Please design the middle gear of a three-stage brush drive. It spins on a fixed 2 mm hardened pin, between seats 7.05 mm apart, with 0.15 mm of end play at each. Zero is the lower seat.

Input: an acetal pinion of 10 teeth, module 0.5, shift +0.4, from 3.95 to 6.9 mm. Its axis is 11.06 mm away, which includes 0.06 mm for swelling. Ratio 3.4 to 1.

Output: an acetal wheel of 32 teeth, module 0.6, no shift, from 0.25 to 4.25 mm, 12.49 mm away. Ratio 32 to 9. Our large wheel has to pass above it and beside its 6.6 mm hub.

Pressure angle is 20° throughout. The gear turns at 529 rpm either way and carries 12 mN·m, or 83 mN·m when the brush stalls, until the robot cuts the current. The air may be dry or damp. Yearly need: 200,000.

Both neighbours are acetal, and acetal rubbing on acetal wears, so this gear is moulded in nylon. It is unfilled, because glass fibre would grind the neighbours' teeth. Nylon swells in damp air: 0.7% on an 8.5 mm pitch radius is 0.06 mm, the room that the centre distance gives.

The ratios ask for 34 teeth on the wheel and 9 on the pinion. The wheel is 17.6 mm across and starts at 4.7 mm, so it clears the output wheel by 0.45 mm and its hub by 0.4 mm. A recess in the top leaves a 1.4 mm web.

At stall the pinion carries 83 / 2.7 = 31 N on a 4 mm face. Full round roots keep the notch effect low, and a positive shift of 0.4 thickens the teeth. Even so, I estimate nearly 50 MPa at the roots, and damp nylon yields at about 45. So a damp stall overloads the teeth as drawn by about a tenth, and cutting the current only shortens it. Before the gear is made, its pinion must change to brass, which yields above 120 MPa: the same teeth, from 0.15 up through the web to 6.1 mm, with the nylon wheel moulded round them. Stalls must be tested.

The model, in CadQuery:

```python
"""Second gear. Heights count from 1.55 mm below the lower seat."""

from math import acos, cos, degrees, pi, radians, sin, tan
import cadquery as cq

DRAFT = 1
ROOT_R = 0.4
LEAD_IN = 0.3
# teeth, module, shift
SECOND_WHEEL = (34, 0.5, -0.4)
SECOND_PINION = (9, 0.6, 0.4)
PRESSURE_ANGLE = 20
TIP_RELIEF = 0.05  # keeps a land on the pinions' teeth
ROOT_RELIEF = 0.05  # keeps the moulded pinions' round roots clear of their wheels' tips
BACKLASH = 0.1  # in each mesh
SECOND_WHEEL_Z, SECOND_FACE = 6.25, 2.2
SECOND_FOOT_Z = 1.7
GEAR_RIM, GEAR_WEB, GEAR_HUB_D, GEAR_BORE = 1.4, 1.4, 4.4, 2.1
GEAR_TOP_Z = SECOND_WHEEL_Z + SECOND_FACE


def polar(centre, radius, angle):
    return centre[0] + radius * cos(radians(angle)), centre[1] + radius * sin(radians(angle))


def ring_recess(inner_r, outer_r, mouth_z, floor_z):
    """A ring-shaped pocket with leaning sides and a blended floor."""
    lean = abs(mouth_z - floor_z) * tan(radians(3 * DRAFT))
    section = (
        cq.Sketch()
        .polygon([
            (inner_r, mouth_z),
            (outer_r, mouth_z),
            (outer_r - lean, floor_z),
            (inner_r + lean, floor_z),
            (inner_r, mouth_z),
        ])
        .vertices("<Y" if floor_z < mouth_z else ">Y")
        .fillet(ROOT_R)
        .reset()
    )
    return cq.Workplane("XZ").placeSketch(section).revolve(360, (0, 0, 0), (0, 1, 0))


def tip_radius(gear):
    teeth, module, shift = gear
    return module * (teeth / 2 + 1 + shift) - (TIP_RELIEF if shift > 0 else 0)


def root_radius(gear):
    teeth, module, shift = gear
    return module * (teeth / 2 - 1.25 + shift) - (ROOT_RELIEF if gear == SECOND_PINION else 0)


def gear_outline(gear, z):
    """Involute teeth; each root is one full round that runs smoothly into both flanks. The first tooth points along X."""
    teeth, module, shift = gear
    alpha, pitch = radians(PRESSURE_ANGLE), 360 / teeth
    base_r, tip_r, root_r = module * teeth / 2 * cos(alpha), tip_radius(gear), root_radius(gear)
    thickness = module * (pi / 2 + 2 * shift * tan(alpha)) - BACKLASH / 2
    half_tooth = thickness / (module * teeth) + tan(alpha) - alpha
    half_gap = pi / teeth - half_tooth
    foot_r = root_r * cos(half_gap) / (1 - sin(half_gap))
    flank_r = max(base_r, foot_r)
    middle_r = (flank_r + tip_r) / 2

    def flank(radius, side, tooth):
        roll = acos(min(base_r / radius, 1))
        half = half_tooth - tan(roll) + roll
        return polar((0, 0), radius, tooth * pitch + side * degrees(half))

    outline = cq.Workplane("XY", origin=(0, 0, z)).moveTo(*flank(foot_r, -1, 0))
    for tooth in range(teeth):
        if foot_r < flank_r:
            outline = outline.lineTo(*flank(flank_r, -1, tooth))
        outline = (
            outline
            .threePointArc(flank(middle_r, -1, tooth), flank(tip_r, -1, tooth))
            .threePointArc(polar((0, 0), tip_r, tooth * pitch), flank(tip_r, 1, tooth))
            .threePointArc(flank(middle_r, 1, tooth), flank(flank_r, 1, tooth))
        )
        if foot_r < flank_r:
            outline = outline.lineTo(*flank(foot_r, 1, tooth))
        outline = outline.threePointArc(
            polar((0, 0), root_r, (tooth + 0.5) * pitch), flank(foot_r, -1, tooth + 1)
        )
    return outline.close()


def toothed(gear, foot_z, top_z):
    return gear_outline(gear, foot_z).extrude(top_z - foot_z)


result = (
    toothed(SECOND_WHEEL, SECOND_WHEEL_Z, GEAR_TOP_Z)
    .union(toothed(SECOND_PINION, SECOND_FOOT_Z, SECOND_WHEEL_Z))
    .cut(ring_recess(GEAR_HUB_D / 2, root_radius(SECOND_WHEEL) - GEAR_RIM, GEAR_TOP_Z, SECOND_WHEEL_Z + GEAR_WEB))
    .faces(">Z")
    .workplane(origin=(0, 0, GEAR_TOP_Z))
    .cskHole(GEAR_BORE, GEAR_BORE + 2 * LEAD_IN, 90)
)
```
